On each side of the robot's elbow a balance spring hangs on a grooved roller, which swings on a fixed pin. This part keeps the roller from coming off the pin's end.

The pin is 15.95 mm in diameter and its end face stands 0.2 mm beyond the roller. It has an M8 thread, 14 mm deep, in that face. The roller's bore is 16 mm and its outer face is flat up to 46 mm. The roller must stay free to swing while this part is tight.

The spring pulls up to 1,070 N square to the pin; allow a tenth of that along it. Spatter and dust fall here. 2,000 a year.

A plain disc does this, 26 mm across and 4 mm thick, with an 8.5 mm hole for an M8 screw. It tightens on the pin's end face, and the 0.2 mm that the pin stands proud leaves the roller free.

At 26 mm it overlaps the roller's bore by 5 mm all round, ample for about 107 N of side load. With 4 mm of thickness an M8 x 16 screw enters the thread by 12 mm and does not reach its 14 mm floor.

It is turned from free-cutting bar, which gives flat faces, hole and chamfers without a tool of its own, and zinc plated against rust.

CAD program (FreeCAD, mm):

```python
"""End washer."""

import FreeCAD as App
import Part
from FreeCAD import Vector

LEAD_IN = 0.5
BORE_LEAD_IN = 0.3
END_WASHER, END_WASHER_BORE = [0, 26, 4], [0, 8.5, 4]

bottom, diameter, top = END_WASHER
r = diameter / 2
bore_r = END_WASHER_BORE[1] / 2

# Points (r, z) round the half section, with a lead-in on each exposed corner
section = [
    (r - LEAD_IN, bottom),
    (r, bottom + LEAD_IN),
    (r, top - LEAD_IN),
    (r - LEAD_IN, top),
    (bore_r + BORE_LEAD_IN, top),
    (bore_r, top - BORE_LEAD_IN),
    (bore_r, bottom + BORE_LEAD_IN),
    (bore_r + BORE_LEAD_IN, bottom),
]
points = [Vector(x, 0, z) for x, z in section]
profile = Part.Face(Part.makePolygon(points + points[:1]))
washer = profile.revolve(Vector(0, 0, 0), Vector(0, 0, 1), 360)

result = washer
Part.show(result)
```
